The forearm joins a robot's roll joint to its wrist.

Datum: the roll reducer's output face, on its axis; x forward, y up, z to the right.

- Output: 60 mm diameter, entering 5 mm; sixteen M3 on 54 mm. A seal ring of 66 mm bore, 8 mm long, sits round it. A cable tube's 42 mm flange lies in its face, and the forearm's wall holds it there.
- Bend axis at x = 252. The wrist is 76 mm wide; its tail sweeps 70 mm radius. Its nose, 68 mm across, ends 77 mm ahead of the axis. It bends 135° each way.
- Bend reducer, left: 70 mm diameter, with a 56 mm nose through the cheek, twelve M3 on 64 mm, seat at z = −47. Bearing stub, right: pilot 45 mm, four M3 on 53 mm, seat at z = 47.
- Bend motor: 40 mm square, at x = 126, sliding ±2 mm; plate on z = −50, M3 on 28 × 57 mm.
- Covers at z = ±50: M3 at (109, ±42.5), (209, ±35), (292.5, 0).
- Cable clamps at x = 109 and 179, z = 50, each on two M3, 30 and 22 mm apart. Stop pin, 8 mm, at x = 213.5, right.
- Two M8 air unions on top, x = 59.
- Push-in cap for a 61 mm hole in a 5 mm wall, standing 2 mm out.
- Zeroing: a 4 mm key enters the rear face by 5 mm, on top, from y = 45.5 up; a 4 mm pin passes through the left cheek at x = 212.5, and a plug closes its hole.
- Folded, its rear end meets a buffer at any roll angle.
- Bending at the rear: 130 N m. IP65. 300 a year.

The forearm is a hollow box with a fork at one end and drives inside, which suits a sand casting in A356. It is parted on the plane of the arm and has 5 mm walls. The bosses and webs inside widen by 1.3° from the parting outwards, a screw boss by 0.3 mm a side over its 12 mm, because straight flanks would tear the core as it leaves its box. The pad under the air unions runs out into the wall on both sides, and the bearing stub's ring reaches the cover face, so that neither hooks into the core. That ring is 72 mm across: at 68 mm it would leave less than 1 mm of sand beside the front cover screw's boss. The wall at the bottom of the fork stays flat and 5 mm thick for its cap; a loose piece of the core box forms it and the floors of the cheeks, and is drawn off at a slant. Both sides are open beyond the neck, so seats, threads and motor window are milled from outside and the covers close them.

The neck is a round cone, 90 mm growing to 106 mm, so the buffer meets it alike at every roll angle.

The fork's gap is 80 mm, 2 mm clear of the wrist on each side. Its bottom lies 82 mm behind the bend axis, 12 mm beyond the sweep of the wrist's tail; at full bend the wrist's nose comes within about 4 mm of it. A 61 mm hole there lets a key reach the sixteen rear screws, whose heads span 59.5 mm, while the wrist and the bend motor are out. A cap then closes the hole against water, and clears the nose by about 2 mm. The sixteen screws clamp a 6 mm wall to the reducer.

The motor window is 48 × 43 mm: 44 mm are needed along the belt for the slide, and 40 mm across it.

The part in CadQuery (millimetres):

```python
"""Forearm. x here is the brief's x plus 113 mm; y and z are the same. J4 is the roll joint, J5 the bend."""

import math
import cadquery as cq

FOREARM = 365


class FOREARM_SKIN:
    rows = ((114, -45, 45, 45, 2, 1, 2), (132, -49, 49, 49, 2, 1, 2), (150, -53, 53, 53, 2, 1, 2), (185, -53, 53, 62, 3.6, 1.08, 3),
            (222, -53, 53, 67, 4.4, 1.17, 3.2), (265, -51, 51, 67, 4.5, 1.17, 3.1), (305, -46, 46, 67, 4.6, 1.17, 3.3),
            (340, -43, 43, 67, 4.8, 1.17, 4.8), (412, -42.5, 42.5, 67, 5, 1.17, 5))
    wall = 5
    end = 47  # length over which that end is rounded off


DRAFT = 1.3  # degrees, on the lofted faces, outside and in, and on the bosses and webs inside
SLOPE = math.tan(math.radians(DRAFT))
STOCK = 2  # on cast faces that are machined
LEAD = 0.5  # lead-in chamfer of pilots and seats, and the chamfer on the rims of round faces
CLEARANCE = {3: 3.4, 4: 4.5, 5: 5.5}
PITCH = {3: 0.5, 4: 0.7, 5: 0.8, 6: 1, 8: 1.25}


class GEAR4:
    od, pcd, m = 80, 74, 3
    out_d, out_pcd, out_n = 60, 54, 16
    rim, hole, wall = 5, 38, 6


class GEAR5:
    od, pcd, m = 70, 64, 3


CUP_NOSE = 56


class BELT5:
    pitch, driven, driver, teeth = 3, 42, 30, 120


class SUPPORT5:
    land, side, seat, flange_d = 45, 38, 47, 60
    pcd, m, count = 53, 3, 4


CHEEK_GAP = 2  # between a link's side and the cheek beside it
ZERO_GAUGE, ZERO_DEEP, ZERO_PAST_REDUCER = 4, 5, 4.5
J4_ZERO = 45.5
ZERO_LUG = (9, 11, 49)
UNION_THREAD = 8
FOREARM_START = 116
J4_OUTPUT = 113
J4_SPIGOT = 66
FOREARM_CROTCH, CROTCH_HOLE = 283, 61  # the hole leads to the J4 screws
J5_PLATE_SCREWS = (28, 57)
J5_WINDOW = (48, 43)
AIR_OUTLETS, AIR_SEAT = ((172, 8), (172, -8)), 52
J5_STOP = 38.5
J5_STOP_PIN = (8, 18)
J5_STOP_HOLE = J5_STOP_PIN[0] - 0.02  # reamed H7, so that the m6 pin is 0.011 to 0.035 tight


class FOREARM_LID:
    level, step, m = 50, 188, 3
    screws = ((222, 42.5), (222, -42.5), (322, 35), (322, -35), (405.5, 0))


FOREARM_CLAMP, WRIST_CLAMP = (222, 0, 19), (292, 0, 11)  # x, y, width
CLAMP_SEAT = 50
BACK_FACE_WIDTH, NOTCH_RUN = 4, 16


def rear(x):
    """A workplane across X that looks back, towards J4."""
    return cq.Workplane(cq.Plane((x, 0, 0), (0, 1, 0), (-1, 0, 0)))


def cheek(side, level, x=0):
    """A workplane that looks outwards on the right (1) or the left (-1) side."""
    return cq.Workplane(cq.Plane((x, 0, side * level), (1, 0, 0), (0, 0, side)))


def top(y):
    return cq.Workplane(cq.Plane((0, y, 0), (1, 0, 0), (0, 1, 0)))


def circle_of(d, count):
    """Evenly spaced, half a pitch off the X axis."""
    angles = [(k + 0.5) * 2 * math.pi / count for k in range(count)]
    return [(d / 2 * math.cos(a), d / 2 * math.sin(a)) for a in angles]


def corners(w, h):
    return [(w / 2, h / 2), (-w / 2, h / 2), (-w / 2, -h / 2), (w / 2, -h / 2)]


def pitch_radius(belt, teeth):
    return teeth * belt.pitch / (2 * math.pi)


def centres(belt):
    """Distance between the pulleys for the belt's length."""
    r1, r2 = pitch_radius(belt, belt.driven), pitch_radius(belt, belt.driver)
    free = belt.teeth * belt.pitch - math.pi * (r1 + r2)
    return (free + math.sqrt(free ** 2 - 8 * (r1 - r2) ** 2)) / 4


def clamp_screws(clamp):
    x, y, width = clamp
    return [(x, y + way * (width / 2 + 5.5)) for way in (1, -1)]


J5_MOTOR = FOREARM - centres(BELT5)


def boss(x, y, d, z0, z1):
    """A drafted round boss, d across at its free end z1."""
    high = abs(z1 - z0)
    return cq.Solid.makeCone(d / 2 + SLOPE * high, d / 2, high, cq.Vector(x, y, z0), cq.Vector(0, 0, z1 - z0))


def land(x, y, size, radius, z0, z1):
    """A drafted slab, of that size at its free end z1."""
    high, lean = abs(z1 - z0), SLOPE * abs(z1 - z0)
    profile = cq.Sketch().rect(size[0] + 2 * lean, size[1] + 2 * lean).vertices().fillet(radius + lean)
    return (cq.Workplane(cq.Plane((x, y, z0), (1, 0, 0), (0, 0, z1 - z0)))
            .placeSketch(profile)
            .extrude(high / math.cos(math.radians(DRAFT)), taper=DRAFT)  # length along the drafted side
            .val())


def spun(at, profile, points=((0, 0),)):
    """A profile of (radius, z) revolved about the workplane's normal at each of the points."""
    solid = cq.Workplane("XZ").polyline(profile).close().revolve(360, (0, 0, 0), (0, 1, 0)).val()
    return at.pushPoints(points).eachpoint(lambda loc: solid.moved(loc), True)


def bore(at, d, depth, fit=False, through=False):
    """fit: H7, with a lead-in."""
    r, floor = d / 2, -depth - 3 * through
    mouth = [(r, -LEAD), (r + LEAD + 0.2, 0.2)] if fit else [(r, 0.2)]
    return spun(at, [(0, floor), (r, floor), *mouth, (0, 0.2)])


def holes(at, points, d, depth, through=True):
    return at.workplane(offset=0.2).pushPoints(points).circle(d / 2).extrude(-(depth + through + 0.2))


def blind_taps(at, points, d, depth):
    """Tapped holes; the drill goes three pitches deeper than the thread."""
    r, core, end = d / 2, (d - PITCH[d]) / 2, -depth - 3 * PITCH[d]
    return spun(at, [(0, end - core * math.tan(math.radians(20))), (core, end), (core, -depth), (r, -depth), (r, 0.2), (0, 0.2)], points)


def outline(slope, x, y0, y1, half_width, right_n, left=1, left_n=None):
    """The outline across X at x. n: 2 an ellipse, 6 nearly square. Both halves lean in from the parting at z = 0 by slope, the draft."""
    y, half, edges = (y0 + y1) / 2, (y1 - y0) / 2, []
    lean = min(slope * half_width, 0.6 * half)
    turns = [k * math.pi / 400 for k in range(401)]
    for high, n in ((half_width, right_n), (-half_width * left, left_n or right_n)):
        rise = [abs(math.sin(t)) ** (2 / n) if 0 < k < 400 else 0 for k, t in enumerate(turns)]
        fine = [cq.Vector(x, y + (half - lean * r) * math.copysign(abs(math.cos(t)) ** (2 / n), math.cos(t)), high * r) for t, r in zip(turns, rise)]
        run = [0]
        for a, b in zip(fine, fine[1:]):
            run.append(run[-1] + (b - a).Length)
        points = [fine[0]]
        for k in range(1, 16):
            s = run[-1] * k / 16
            i = sum(length <= s for length in run) - 1
            points.append(fine[i] + (fine[i + 1] - fine[i]) * ((s - run[i]) / (run[i + 1] - run[i])))
        points.append(fine[-1])
        ways = [cq.Vector(0, -lean, way * high).normalized() * (run[-1] / 16) for way in (1, -1)]
        edges.append(cq.Edge.makeSpline(points, tangents=ways, parameters=[float(k) for k in range(17)], scale=False))
    return cq.Wire.assembleEdges(edges)


def rounded(row, depth):
    """Rows that close an end over depth, as a barrel about Z."""
    x, y0, y1, half_width, *shape = row
    y, out = (y0 + y1) / 2, []
    for f in (0.12, 0.2, 0.3, 0.4, 0.5, 0.6, 0.7, 0.8, 0.87, 0.93, 0.97, 0.99, 1):
        out.append((x + depth * (1 - math.sqrt(1 - f * f)), y + (y0 - y) * f, y + (y1 - y) * f, half_width * (1 - (1 - f) ** 4 * 1.3), *shape))
    return out


def even(rows):
    """Rows at even steps, on curves that pass through the given ones and never overshoot them."""
    steps = [math.hypot(b[0] - a[0], max(abs(v - u) for u, v in zip(a[1:4], b[1:4]))) for a, b in zip(rows, rows[1:])]
    rates = [[(v - u) / h for u, v in zip(a, b)] for a, b, h in zip(rows, rows[1:], steps)]
    slopes = [rates[0], *([2 * p * q / (p + q) if p * q > 0 else 0 for p, q in zip(a, b)] for a, b in zip(rates, rates[1:])), rates[-1]]
    out, count = [], min(max(round(sum(steps) / 15), 20), 40)
    for i in range(count):
        s, k = i * sum(steps) / (count - 1), 0
        while k < len(steps) - 1 and s > steps[k]:
            s, k = s - steps[k], k + 1
        t, h = s / steps[k], steps[k]
        out.append([(1 + 2 * t) * (1 - t) ** 2 * a + t * (1 - t) ** 2 * h * p + t * t * (3 - 2 * t) * b + t * t * (t - 1) * h * q
                    for a, b, p, q in zip(rows[k], rows[k + 1], slopes[k], slopes[k + 1])])
    return out


def neighbours(rows):
    return [(rows[max(k - 1, 0)], rows[min(k + 1, len(rows) - 1)]) for k in range(len(rows))]


def lofted(skin, wall=0):
    """A smooth solid along X through a skin's rows; with wall, the room inside it."""
    rows = [(r[0], *(r[i] + way * wall * min(math.hypot(1, (b[i] - a[i]) / (b[0] - a[0])), 1.6) for i, way in ((1, 1), (2, -1), (3, -1))), *r[4:])
            for r, (a, b) in zip(skin.rows, neighbours(skin.rows))]
    *rest, last = rows
    rows = even(rest + rounded((last[0] - wall, *last[1:]), wall - skin.end)[::-1])
    steep = [min(math.hypot(1, max(abs(b[1] - a[1]), abs(b[2] - a[2])) / (b[0] - a[0])), 4) for a, b in neighbours(rows)]
    return cq.Workplane(obj=cq.Solid.makeLoft([outline(SLOPE * s, *r) for r, s in zip(rows, steep)]))


def cover_lands(lid, root):
    """Screw bosses from root up, and the sill under a cover's end."""
    lands = []
    for side in (1, -1):
        lands += [boss(x, y, 3 * lid.m + 2, side * (lid.level + 60), side * root) for x, y in lid.screws]
        lands.append(land(lid.step + 0.5, 0, (13, 300), 1, side * (lid.level + 60), side * (lid.level - 5)))
    return lands


def cheek_lands(lid, support, clamp):
    """Thick rings round a fork's reducer and stub, and the pad of its harness clamp."""
    x, y, width = clamp
    high = lid.level + STOCK + 1  # all reach the cover face, so that none hooks into the core
    return [boss(FOREARM, 0, 2 * (FOREARM_SKIN.end - FOREARM_SKIN.wall) + 4, -lid.level - 10, -support.side),
            boss(FOREARM, 0, support.flange_d + 12, high, support.side),
            land(x, y, (11, width + 21), 5, high, support.side)]


def zero_lug():
    """Carries the J4 key slot, on top of the joint."""
    long, wide, high = ZERO_LUG
    return (cq.Workplane("XY", origin=(FOREARM_START + long / 2, high - 4, 0))
            .placeSketch(cq.Sketch().rect(long + STOCK, 8).vertices().fillet(1.5))
            .extrude(wide / 2, taper=2)
            .mirror("XY", union=True))


def forearm_outside():
    spigot_end = J4_OUTPUT - GEAR4.rim - STOCK
    spigot = cq.Workplane("YZ", origin=(spigot_end, 0, 0)).circle(J4_SPIGOT / 2 + STOCK).extrude(FOREARM_START - spigot_end)
    x = AIR_OUTLETS[0][0]
    air_outlet_pad = (cq.Workplane("XY")
                      .polyline([(x - 15, 40), (x + 15, 40), (x + 8, AIR_SEAT + STOCK), (x - 8, AIR_SEAT + STOCK)]).close()
                      .extrude(16, taper=2)
                      .mirror("XY", union=True))
    return (lofted(FOREARM_SKIN)
            .union(spigot, clean=False)
            .union(zero_lug(), clean=False)
            .union(air_outlet_pad, clean=False))


def forearm_gap(wall=0, web=0):
    half = SUPPORT5.side + CHEEK_GAP + web
    return (cq.Workplane("XY", origin=(FOREARM_CROTCH - wall + 100, 0, 0))
            .box(200, 200, 2 * half)
            .edges("|Y").fillet(2 + wall / 2))


def crotch_hole():
    return cq.Workplane("YZ", origin=(FOREARM_CROTCH - 12, 0, 0)).circle(CROTCH_HOLE / 2).extrude(17)


def forearm_room():
    level, high = FOREARM_LID.level, FOREARM_LID.level + STOCK + 1
    start, end, back = J5_MOTOR - 32, FOREARM_CROTCH + 5, J4_OUTPUT + GEAR4.wall + STOCK
    rear_wall = (cq.Workplane("XZ", origin=(0, 70, 0))
                 .polyline([(100, -70), (back + 70 * SLOPE, -70), (back, 0), (back + 70 * SLOPE, 70), (100, 70)]).close()
                 .extrude(140))
    web = land((start + end) / 2, 0, (end - start, 140), 1, -high, 7 - level)
    bar = land(FOREARM_CLAMP[0], 0, (9, 140), 1, high, level - 11)  # under the harness clamp
    stop_boss = boss(FOREARM - J5_STOP, 0, 2 * J5_STOP_PIN[0], high, SUPPORT5.side)
    air_pad = [land(AIR_OUTLETS[0][0], AIR_SEAT + 4, (20, 28), 3, way * 60, 0) for way in (1, -1)]  # runs out into the wall
    room = (lofted(FOREARM_SKIN, FOREARM_SKIN.wall)
            .cut(rear_wall, clean=False)
            .cut(forearm_gap(FOREARM_SKIN.wall, 5), clean=False))
    for lands in ([web, bar, stop_boss, *air_pad], cover_lands(FOREARM_LID, SUPPORT5.side), cheek_lands(FOREARM_LID, SUPPORT5, WRIST_CLAMP)):
        room = room.cut(cq.Workplane("XY").newObject(lands), clean=False)
    return room


def output_mount(gear):
    """Pilot, centre hole, inside seat and screw holes of the link that a reducer drives."""
    inside_seat = (cq.Workplane("YZ", origin=(J4_OUTPUT + gear.wall, 0, 0))
                   .circle((gear.out_pcd + 2 * gear.m + 1) / 2).extrude(BACK_FACE_WIDTH))
    return [bore(rear(J4_OUTPUT - gear.rim), gear.out_d, gear.rim, fit=True),
            bore(rear(J4_OUTPUT), gear.hole, gear.wall, through=True),
            inside_seat,
            holes(rear(J4_OUTPUT), circle_of(gear.out_pcd, gear.out_n), CLEARANCE[gear.m], gear.wall)]


def cover_seat(lid, side):
    """A cover's face, up to its step, and its screw holes."""
    face = cq.Workplane("XY", origin=(lid.step + 200, 0, side * (lid.level + 40))).box(400, 400, 80)
    return [face, blind_taps(cheek(side, lid.level), [(x, side * y) for x, y in lid.screws], lid.m, 2 * lid.m + 1)]


def fork(lid, gear, support, hole, *clamps):
    """A fork's cheeks: cover faces, the reducer's seat and the zero hole on the left, the stub's seat and the harness clamps on the right."""
    depth, wall = lid.level - support.seat, support.seat - support.side - CHEEK_GAP
    return [*cover_seat(lid, -1),
            # reducer seat, opening and screws
            bore(cheek(-1, lid.level, FOREARM), gear.od, depth, fit=True),
            bore(cheek(-1, support.seat, FOREARM), hole, wall, through=True),
            holes(cheek(-1, support.seat, FOREARM), circle_of(gear.pcd, 12), gear.m, wall),
            # zero hole
            holes(cheek(-1, lid.level, FOREARM), [(-gear.od / 2 - ZERO_PAST_REDUCER, 0)], ZERO_GAUGE, depth + wall),
            *cover_seat(lid, 1),
            # stub seat, pilot and screws
            bore(cheek(1, lid.level, FOREARM), support.flange_d + 1, depth),
            bore(cheek(1, support.seat, FOREARM), support.land, wall, fit=True, through=True),
            holes(cheek(1, support.seat, FOREARM), circle_of(support.pcd, support.count), support.m, wall),
            # clamp screws
            *[blind_taps(cheek(1, CLAMP_SEAT), clamp_screws(clamp), 3, 7) for clamp in clamps]]


def forearm_features():
    r, high = J4_SPIGOT / 2, FOREARM_START - J4_OUTPUT + GEAR4.rim
    rear_face = spun(rear(FOREARM_START), [(r, 0), (51, 0), (51, high + 4), (0, high + 4), (0, high), (r - LEAD, high), (r, high - LEAD)])
    zero_slot = (rear(FOREARM_START).workplane(offset=0.2)
                 .pushPoints([(J4_ZERO + NOTCH_RUN / 2, 0)])
                 .slot2D(NOTCH_RUN + ZERO_GAUGE, ZERO_GAUGE)
                 .extrude(-(ZERO_DEEP + 0.2)))
    motor_window = (cheek(-1, FOREARM_LID.level, J5_MOTOR).workplane(offset=0.2)
                    .rect(*J5_WINDOW).extrude(-8.2)
                    .edges("|Z").fillet(7))
    return [rear_face,
            zero_slot,
            *output_mount(GEAR4),
            *fork(FOREARM_LID, GEAR5, SUPPORT5, CUP_NOSE + 0.6, FOREARM_CLAMP, WRIST_CLAMP),
            # J5 stop pin
            holes(cheek(1, FOREARM_LID.level, FOREARM), [(-J5_STOP, 0)], J5_STOP_HOLE, FOREARM_LID.level - SUPPORT5.side - CHEEK_GAP),
            motor_window,
            # J5 plate screws
            holes(cheek(-1, FOREARM_LID.level, J5_MOTOR), corners(*J5_PLATE_SCREWS), 3, 7),
            # air outlets and their seats
            holes(top(AIR_SEAT + STOCK + 1), AIR_OUTLETS, 13, STOCK + 1, through=False),
            holes(top(AIR_SEAT), AIR_OUTLETS, UNION_THREAD, 10)]


forearm = (forearm_outside()
           .cut(forearm_gap(), clean=False)
           .cut(forearm_room(), clean=False)
           .cut(crotch_hole(), clean=False))
for feature in forearm_features():
    forearm = forearm.cut(feature, clean=False)

result = forearm
```
